Each turn of this part raises and lowers a small figure by 8 mm. It sits on a gearmotor's shaft and carries the pin that does the lifting.

Datum: the shaft axis at the gearbox's front face.

- Shaft: 3 mm diameter, 10 mm long, with a flat over its last 8 mm that leaves 2.5 mm.
- Lifting pin: hardened, 2 mm m6, 12 mm long, its tip 16 mm ahead of the datum.
- Room: from 2 to 11.5 mm ahead of the datum, and 8 mm around the axis. Nothing may stick out of that except the pin.
- Torque: up to 40 mN m; the pin sees about 10 N.
- It must come off again for a change of motor.
- 300 a year.

A travel of 8 mm means a throw of 4 mm. I make the crank a full disc of 15 mm, which leaves 0.5 mm to the room all round and has no arm to catch on anything.

It is 6 mm thick and sits from 4 to 10 mm ahead of the gearbox, wholly on the shaft's flat. Half of the 12 mm pin is then held and half stands out, with its tip at 16 mm. The pin is pressed into a 1.98 mm hole. Between that hole and the 3 mm bore 1.5 mm of brass remains.

Torque passes through an M2 set screw on the flat, so the crank can be taken off. It enters from the rim opposite the pin and has 6 mm of thread. A screw 6 mm long ends 0.5 mm below the rim.

Brass takes this fine thread and the reamed holes cleanly. The disc and bore are turned from bar, and the two other holes are made in a jig.

CAD program (CadQuery, mm):

```python
"""Crank. The origin is on the shaft axis at the crank's rear face, 4 mm ahead of the datum; z points away from the gearbox."""

import cadquery as cq

BRASS_EDGE = 0.3
THROW = 4
CRANK_D = 15
CRANK_T = 6
CRANK_PIN_HOLE = 1.98
SET_SCREW = 2
PIN_D = 2
SHAFT_D = 3

set_screw = (
    cq.Workplane("XZ", origin=(0, 0, CRANK_T / 2))
    .circle(SET_SCREW / 2)
    .extrude(-CRANK_D)
)

crank = (
    cq.Workplane("XY")
    .circle(CRANK_D / 2)
    .circle(SHAFT_D / 2)
    .extrude(CRANK_T)
    .edges("%CIRCLE")
    .chamfer(BRASS_EDGE)
    .faces(">Z")
    .workplane(origin=(0, 0, CRANK_T))
    .pushPoints([(0, -THROW)])
    .cskHole(CRANK_PIN_HOLE, PIN_D + 2 * BRASS_EDGE, 90, depth=CRANK_T)
    .cut(set_screw)
)

result = crank
```
